This is the replaceable top of one zone of a router's vacuum table. It lies on a flat aluminium plate, 800 x 790 mm and 30 thick, with equal zones butting on its sides, and its top must stand 8 mm above that plate. The plate has eight M4 threads to hold it, at (±100, ±100) and (±340, ±300) from the plate's centre, the 800 side first. Air is drawn off at the plate's centre through a pipe of 44 bore. Round the pipe lies a foam ring, 85 outside and 70 inside, which stands 1 mm proud and has to be pressed flat. A foam cord, 11 wide and 7 high, is laid in a rectangle on top to seal a sheet, and should be pressed to about 5. Its middle line runs 300 and 380 from the plate's centre along the 800 side, and 340 and 380 along the 790 side, each time farther toward the table's middle. Suction of 0.5 bar must reach the whole area inside the cord. Cutters sometimes touch the surface, and it is skimmed flat on the machine. Yearly need: 240.

The surface will be cut into, so it should be cheap to skim and kind to cutters. Phenolic laminate is both, and it stays flat. I saw it to 799 x 789, which leaves 1 mm between neighbours, skim it to 8 and rout the rest.

Grooves 10 wide and 5 deep at 40 pitch leave 30 mm pads, 19 by 19. The air reaches every pad inside the cord, and the 11 mm cord grips in any groove. Standing 7 high in 5 of depth, it is pressed by 29%.

The 46 mm port takes away just the centre pad and opens into the grooves round it. The underside beyond it presses the foam ring. Eight screw holes for M4 lie where grooves cross, in the 3 mm floor. A low button head then sits 2.8 below the surface, out of the cutter's way when the tile is skimmed.

CAD program (CadQuery, mm):

```python
"""Grid tile."""

import cadquery as cq

SIDES = (-1, 1)
CLEARANCE = {3: 3.4, 4: 4.5, 5: 5.5, 6: 6.6, 8: 9, 10: 11}
ZONE_L = 800
ZONE_W = 790
TILE_T = 8
GRID_PITCH, GRID_PADS, GROOVE_W, GROOVE_DEPTH, PORT_D = 40, 19, 10, 5, 46
TILE_SCREWS = [(u * x, v * y) for x, y in ((100, 100), (340, 300)) for u in SIDES for v in SIDES]  # where grooves cross, clear of the cord

pad, floor, field = GRID_PITCH - GROOVE_W, TILE_T - GROOVE_DEPTH, GRID_PADS * GRID_PITCH + GROOVE_W

recess = (
    cq.Workplane("XY", origin=(0, 0, floor))
    .rect(field, field)
    .extrude(GROOVE_DEPTH)
    .edges("|Z")
    .fillet(GROOVE_W / 2)
)
pads = (
    cq.Workplane("XY", origin=(0, 0, floor))
    .rarray(GRID_PITCH, GRID_PITCH, GRID_PADS, GRID_PADS)
    .rect(pad, pad)
    .extrude(GROOVE_DEPTH)
)

tile = (
    cq.Workplane("XY")
    .box(ZONE_L - 1, ZONE_W - 1, TILE_T, centered=(True, True, False))
    .cut(recess)
    .union(pads)
)
port = cq.Workplane("XY").circle(PORT_D / 2).extrude(TILE_T)
screws = cq.Workplane("XY").pushPoints(TILE_SCREWS).circle(CLEARANCE[4] / 2).extrude(floor)

result = tile.cut(port).cut(screws)
```
